Hold a 12 V starting battery down on the floor of an engine bay.

- The battery is 150 long, 87 wide and 145 high, and weighs 4.5 kg. Stops on the floor already hold its two ends, but not its long sides.
- Its bare terminals stand on the top, 16 across, 55 to each side of the middle along its length.
- The floor has M8 nuts beneath it on the battery's cross centreline, 67.4 to either side of its middle.
- A foam pad 6 thick goes between this part and the battery's top, and should be squeezed to 4.
- Bumps lift the battery with three times its weight, 132 N.
- Engine warmth, damp and some oil.
- The battery is changed every few years with one spanner.
- 100 a year.

With the ends already held, one band across the middle can do the rest: its legs stop the battery sliding sideways, and its top holds it down. I bend it as a hat from flat bar, 31.75 × 1.9 mm S235, which needs no welding.

The legs are 87 mm apart inside, and the top's underside is 149 above the floor, so the 6 mm pad is squeezed to 4. At this width the band's edge stays 31 mm from the nearest terminal, so it can't short the two.

Each foot has a 9 mm hole 67.4 from the middle and runs on 14 mm beyond it. The hole is 22 mm from the leg, which leaves room for a socket on the bolt. An upward jolt puts 66 N on each foot. At 22 mm that is 1.45 N m, or 76 MPa in the bar.

CAD program (build123d, mm):

```python
"""Starter strap. A hat-shaped hold-down of flat bar."""

from itertools import pairwise
from build123d import *

THIN_T = 1.21
HOOD_T = 1.52
HULL_T = 1.9
SHELF_T = 3.04
BEAM_T = 3.42
BEND_R = {THIN_T: 1.5, HOOD_T: 2, HULL_T: 2.5, SHELF_T: 4, BEAM_T: 4}
STARTER_SIZE = (150, 87, 145)
STRAP_W, STRAP_FOOT, STRAP_TOE = 31.75, 22, 14
PAD_FIT = 4
CLEARANCE = {3: 3.4, 4: 4.5, 5: 5.5, 6: 6.6, 8: 9, 10: 11, 12: 13, 20: 21}
Z = Vector(0, 0, 1)


def drill(d, spots, plane=Plane.XY, depth=30):
    """Holes at spots of the plane, reaching depth to both sides of it."""
    with BuildSketch(plane) as holes:
        with Locations(*spots):
            Circle(d / 2)
    extrude(holes.sketch, amount=depth, both=True, mode=Mode.SUBTRACT)


def bent(points, t, r=None):
    """The section of a bent sheet: t thick, to the left of the line through points."""
    r, line = r or BEND_R[t], [Vector(p) for p in points]
    left = [Z.cross(b - a).normalized() for a, b in pairwise(line)]
    back = [p + (m + n) * t / (1 + m.dot(n)) for p, m, n in zip(line, [left[0], *left], [*left, left[-1]])]
    with BuildSketch() as section:
        Polygon(*line, *back[::-1], align=None)
        for p, q, m, n in zip(line[1:], back[1:], left, left[1:]):
            outer, inner = (p, q) if m.cross(n).Z > 0 else (q, p)
            fillet(section.vertices().sort_by_distance(outer)[0], r + t)
            fillet(section.vertices().sort_by_distance(inner)[0], r)
    return section.sketch


STRAP_HALF, STRAP_H = STARTER_SIZE[1] / 2, STARTER_SIZE[2] + PAD_FIT

side, foot = STRAP_HALF + HULL_T, STRAP_HALF + HULL_T + STRAP_FOOT
with BuildPart() as band:
    line = [(foot + STRAP_TOE, HULL_T), (side, HULL_T), (side, STRAP_H + HULL_T), (-side, STRAP_H + HULL_T), (-side, HULL_T), (-foot - STRAP_TOE, HULL_T)]
    extrude(Plane.XZ * bent(line, HULL_T), amount=STRAP_W / 2, both=True)
    drill(CLEARANCE[8], [(-foot, 0), (foot, 0)])

result = band.part
```
